The vertical slide of a router is an 80 mm wide, 40 mm deep beam that rises and falls with its own motor and ball screw. This part closes its top and hangs the screw. Take the middle of the beam's rear face as datum, with plus to the rear. The beam has M5 threads at -10, ±30 to the sides, and at -30, ±10 and ±30. The screw is at +6. Its bearing pair (26 mm across, 16 mm long) is shared with a housing above that takes 8.6 mm, stands 0.4 mm off and has four M4 screws, 32 mm front to rear and 18 mm across. A NEMA 23 motor stands above on spacers, with M5 on a 47.14 mm square. At the bottom of the stroke, two 6 mm grease nipples rise into the part at +20, ±30, and two 8 mm buffers meet it at +32.8, ±30. A lug of the carriage then stands close behind it, with its front face at +37.5. A lead bobbin takes an M4 screw in the front edge. Thrust peaks at 2,820 N; 40 a year.

Thrust, motor and end stop all meet here, so I keep it one solid plate: 9.53 mm 6061-T6, laser-cut, then drilled and bored in one set-up and anodised.

The bearing seat is 26 mm wide and 7 mm deep from above, which leaves the housing its 0.4 mm gap to clamp the outer rings. Under the seat 2.5 mm remains. When the cutter is forced down, this lip takes the thrust: 2,820 N over π x 26 x 2.53 mm is 14 MPa in shear, a small part of what the alloy carries.

The plate is as wide as the beam and reaches 36 mm behind its rear face, past the buffers' centres. Two 10 mm holes let the nipples dip in, so they cost no stroke. About 4 mm of metal is left between each of them and the nearest motor thread.

The beam's screws pass through 6 mm holes, so the plate can be shifted 0.5 mm until the screw runs true in its nut. Shifted fully to the rear, it still passes the carriage's lug with 37.5 - 36 - 0.5 = 1 mm to spare. The bobbin's thread is 9.5 mm deep in the front edge, which takes a second set-up.

The part in OpenSCAD (millimetres):

```openscad
// Z top plate.

$fn = 96;

PLATE = 9.53;
CORNER = 4;  // corner radius of the plates
LEAD_IN = 0.5;  // chamfer at the mouth of a seat
TAP_RUN_OUT = 2;  // drilled beyond the thread
PITCH = 0.7;  // of the M4 threads
FLOAT_D = 6;  // M5 holes of the end plates: 0.5 each way brings a bearing into line with its ball nut
EDGE_TAP = 9.5;  // depth of the M4 threads in the plates' edges
CELL = 20;
BEAM_DEEP = 2 * CELL;
BEAM_HIGH = 4 * CELL;
C_CORES = [[-30, -30], [-30, -10], [-30, 10], [-30, 30], [-10, -30], [-10, 30]];  // the beam's M5 threads, from the middle of its rear face
RAIL_SPREAD = 30;
BLOCK_NIPPLE_AT = 20;
Z_END_OUT = 36;
SCREW_OUT = 6;
FIXED_BEARING_D = 26;
FIXED_SEAT = 7;
FIXED_LIP = 21;
HOUSING_HOLES = [32, 18];
MOTOR_HOLES = 47.14;
TAP4 = 4;
TAP5 = 5;
NIPPLE_HOLE = 10;
Z_NIPPLES = [for (k = [-1, 1]) [BLOCK_NIPPLE_AT, k * RAIL_SPREAD]];  // they dip into the end plates
eps = 0.01;

function four_corners(across, up) =
    [for (a = [-1, 1], b = [-1, 1]) [a * across / 2, b * up / 2]];

module oblong(x0, y0, x1, y1, radius = CORNER) {
    offset(r = radius)
        translate([x0 + radius, y0 + radius])
            square([x1 - x0 - 2 * radius, y1 - y0 - 2 * radius]);
}

module drill(d, spots) {
    for (p = spots)
        translate([p[0], p[1], -eps])
            cylinder(d = d, h = PLATE + 2 * eps);
}

module seat() {
    drill(FIXED_LIP, [[0, 0]]);
    translate([0, 0, PLATE - FIXED_SEAT])
        cylinder(d = FIXED_BEARING_D, h = FIXED_SEAT + eps);
    translate([0, 0, PLATE - LEAD_IN])
        cylinder(r1 = FIXED_BEARING_D / 2, r2 = FIXED_BEARING_D / 2 + LEAD_IN + eps, h = LEAD_IN + eps);
}

// Fixed bearing seat, its housing's screws and the NEMA 23 pattern.
module drive_holes() {
    seat();
    drill(TAP4, four_corners(HOUSING_HOLES[0], HOUSING_HOLES[1]));
    drill(TAP5, four_corners(MOTOR_HOLES, MOTOR_HOLES));
}

// The room that a blind tapped hole takes.
module tapped(d, deep) {
    translate([0, 0, -eps]) {
        cylinder(d = d, h = deep + eps);
        cylinder(d = d - PITCH, h = deep + TAP_RUN_OUT + eps);
    }
}

difference() {
    linear_extrude(PLATE)
        oblong(-BEAM_DEEP, -BEAM_HIGH / 2, Z_END_OUT, BEAM_HIGH / 2);
    drill(FLOAT_D, C_CORES);
    drill(NIPPLE_HOLE, Z_NIPPLES);
    translate([SCREW_OUT, 0, 0])
        drive_holes();
    translate([-BEAM_DEEP, 0, PLATE / 2])
        rotate([0, 90, 0])
            tapped(TAP4, EDGE_TAP);
}
```
